An upright between the left cupboard and the open middle bay of a TV cabinet; 5,000 a year. It has no foot below it: its load goes into the back panel. Dimensions run from its lower front corner.

The top sits 340 mm up and brings connector bolts for standard 15 mm cams, centred 30 mm from the joint, at 60.5 and 300.5 mm back, and 6 mm dowels at 92.5 and 268.5. The floor has dowels at 60.5 and 300.5, and 4 mm screws entering 25 mm at 92.5 and 268.5.

A shelf meets the bay face 170 mm up. It has cams for bolts at 60.5 and 300.5 mm back, and dowel holes at 92.5 and 268.5.

The back's front face is 361 mm back. Its 3.5 mm screws enter 22 mm, at 73.5, 137.5, 201.5 and 265.5 mm up. Worst load is 240 N downward. The bay face is always in view.

The 240 N must leave through the rear edge, so that edge takes four screws, about 60 N each if they share evenly. Their pilots are 2.5 mm across and 24 mm deep, in the middle of the board's thickness.

The piece is 15 mm MDF, 361 x 340 mm, sawn, bored on a router, edge-bored and lacquered. It ends at the back's front face and needs no groove, so the back passes behind it in one piece.

The cams for the top go in the cupboard face, since the bay face is in view. Their 12 mm deep bores leave 3 mm of board on that side. The bay face gets only the shelf's fittings: two 5 mm holes for bolts and two 6 mm dowel holes, all of which the shelf's end covers. With cams on one face, the shelf on the other and the back's screws in the rear edge, the piece is handed.

The model, in CadQuery:

```python
"""Left divider. The origin is the middle of the board, 180.5 mm behind and 170 mm above its lower front corner; X runs towards the bay, Y to the back, Z up."""

import cadquery as cq

T = 15
INNER_H, INNER_D = 340, 361
CAM_PITCH, GRID = 240, 32  # two cams a joint, each with a dowel one grid step away
GROOVE_DEPTH = 5
LAP = 4.5
BACK_SCREWS_Z = (-96, -32, 32, 96)
CAM_D = 15
CAM_REACH = 30
DOWEL_D = 6
# bores: diameter, depth
CAM_BORE = (CAM_D, 12)
BOLT_BORE = (5, 12)
SHANK_BORE = (8, CAM_REACH - 4)
FACE_DOWEL = (DOWEL_D, 11)
EDGE_DOWEL = (DOWEL_D, 20)
SCREW_PILOT = (2.8, 27)
BACK_PILOT = (2.5, 24)
BACK_Z = LAP - GROOVE_DEPTH  # the back's middle, 0.5 mm below this piece's, as the back stands in a 5 mm deep groove in the cabinet's floor; the back's holes are centred on its own middle, so the back fits either way up

DOWEL_PITCH = CAM_PITCH - 2 * GRID

divider = cq.Workplane("XY").box(T, INNER_D, INNER_H)

# cams, and the shank bores that run into them from the top edge
divider = (
    divider.faces("<X").workplane(origin=(0, 0, 0))
    .center(0, INNER_H / 2 - CAM_REACH)
    .rarray(CAM_PITCH, 1, 2, 1).hole(*CAM_BORE)
    .faces(">Z").workplane(origin=(0, 0, 0))
    .rarray(1, CAM_PITCH, 1, 2).hole(*SHANK_BORE)
    .rarray(1, DOWEL_PITCH, 1, 2).hole(*EDGE_DOWEL)
)

# bottom edge
divider = (
    divider.faces("<Z").workplane(origin=(0, 0, 0))
    .rarray(1, CAM_PITCH, 1, 2).hole(*EDGE_DOWEL)
    .rarray(1, DOWEL_PITCH, 1, 2).hole(*SCREW_PILOT)
)

# inward face
divider = (
    divider.faces(">X").workplane(origin=(0, 0, 0))
    .rarray(CAM_PITCH, 1, 2, 1).hole(*BOLT_BORE)
    .rarray(DOWEL_PITCH, 1, 2, 1).hole(*FACE_DOWEL)
)

# back edge
divider = (
    divider.faces(">Y").workplane(origin=(0, 0, 0))
    .pushPoints([(0, BACK_Z + z) for z in BACK_SCREWS_Z]).hole(*BACK_PILOT)
)

result = divider
```
